Steering a model car's left front wheel is this piece's job. Its datum is the upright M2 kingpin at axle height: the kingpin turns in a fork whose faces lie 3.5 mm below and 3 mm above, and must turn with the knuckle; the wheel runs on a 3 x 7 x 3 mm bearing, axis 2.3 mm behind, whose inner ring (4.3 mm outside) seats 6.8 mm outward and is held by an M3 x 8 screw. A steering bar moves it up to 31° either way through a 2 mm upright pin, 8.8 mm behind and 2 mm inward; the bar's eye slides between 3.9 and 11.5 mm behind, its top 1.1 mm below the datum, and bears on the pin over its top 1 mm. In a knock the wheel brings 38 N rearward at 6.8 mm outward, so the pin sees 29 N. Indoor use, 100 a year.

Hub, wheel stub and steering lever are one piece, because any joint between them would add play. I print it solid in PETG on its top face, so that the lever bends along the layers.

The hub is 5 mm in diameter and 6.2 mm high, leaving 0.3 mm below it in the fork. Its hole is 1.7 mm, in which the M2 kingpin cuts a thread and so turns with the knuckle.

The stub is 6 mm square and narrows to 4.4 mm at its nose, which bears on the bearing's inner ring without touching the outer one. The M3 screw threads into it.

The lever stays in the upper 3.3 mm, 0.8 mm above the bar's eye. It is 4.6 mm wide, and 29 N acting 3.5 mm from the stub bends it to about 9 MPa. The pin's seat is drilled 2.05 mm for glue. The heel of the stub is cut back at a slant, so that the eye can pass at full lock.

CAD program (FreeCAD, mm):

```python
"""Left knuckle."""

import FreeCAD as App
import Part
from FreeCAD import Vector

END_GAP = 0.2  # height of the boss under the fork's upper prong; the knuckle's top bears on it
M2_PILOT = 1.7
M3_PILOT = 2.55
BEARING_W = 3
SPACER_D = 4.4
TYRE_D = 23
AXLE_Z = TYRE_D / 2
WHEEL_Y = 32.7  # outer faces
FRONT_SCREW_SINK = 1.5
FRONT_SCREW_L = 8
KINGPIN_X, KINGPIN_Y = -2.3, 21.4
UPPER_PRONG_Z = 14.7
LOWER_PRONG_TOP = 8
KNUCKLE_R = 2.5
KNUCKLE_PLAY = 0.3
STUB_W, STUB_NECK_D, STUB_NECK_L, STUB_RELIEF = 6, 5.6, 1.4, 2.4
STUB_HEEL = 3.3  # behind the kingpin; the eye of the bar passes here
STEER_PIN_X = 6.5
STEER_PIN_Y = 19.4
STEER_PIN_D = 2
STEER_PIN_SEAT, LEVER_Z, LEVER_R = STEER_PIN_D + 0.05, 11.2, 2.3


def about(middle, size):
    return middle - size / 2, middle + size / 2


def prism(points, z, height):
    corners = [Vector(x, y, z) for x, y in points]
    return Part.Face(Part.makePolygon(corners + corners[:1])).extrude(Vector(0, 0, height))


STUB_Y = WHEEL_Y - FRONT_SCREW_SINK - BEARING_W  # the knuckle's nose, against the inner ring
KNUCKLE_TOP = UPPER_PRONG_Z - END_GAP


def make_right_knuckle():
    """Origin: on the kingpin, at the height of the axle. The kingpin is screwed through it and turns in the arm."""
    top, bottom = KNUCKLE_TOP - AXLE_Z, LOWER_PRONG_TOP + KNUCKLE_PLAY - AXLE_Z
    pin = (STEER_PIN_X - KINGPIN_X, STEER_PIN_Y - KINGPIN_Y)
    nose = STUB_Y - KINGPIN_Y
    shoulder, (front, rear) = nose - STUB_NECK_L, about(-KINGPIN_X, STUB_W)

    # stub, relieved for the eye of the bar
    stub = prism([(-KNUCKLE_R, 0), (0, -KNUCKLE_R), (STUB_HEEL, 0), (rear, STUB_RELIEF), (rear, shoulder), (front, shoulder)], top - STUB_W, STUB_W)

    # steering lever
    lever_h = KNUCKLE_TOP - LEVER_Z
    lever = prism([(0, -KNUCKLE_R), (pin[0], pin[1] - LEVER_R), (pin[0], pin[1] + LEVER_R), (rear, STUB_RELIEF), (0, STUB_RELIEF)], top - lever_h, lever_h)
    lever_end = Part.makeCylinder(LEVER_R, lever_h, Vector(pin[0], pin[1], top - lever_h))

    barrel = Part.makeCylinder(KNUCKLE_R, top - bottom, Vector(0, 0, bottom))

    tip, inward = Vector(-KINGPIN_X, nose, 0), Vector(0, -1, 0)
    neck = Part.makeCone(SPACER_D / 2, STUB_NECK_D / 2, STUB_NECK_L, tip, inward)
    knuckle = stub.multiFuse([lever, lever_end, barrel, neck]).removeSplitter()

    through = top - bottom + 2
    holes = [
        Part.makeCylinder(M3_PILOT / 2, FRONT_SCREW_L - BEARING_W + 0.5, tip, inward),
        Part.makeCylinder(M2_PILOT / 2, through, Vector(0, 0, bottom - 1)),
        Part.makeCylinder(STEER_PIN_SEAT / 2, through, Vector(pin[0], pin[1], bottom - 1)),
    ]
    for hole in holes:
        knuckle = knuckle.cut(hole)
    return knuckle


result = make_right_knuckle().mirror(Vector(0, 0, 0), Vector(0, 1, 0))
Part.show(result)
```
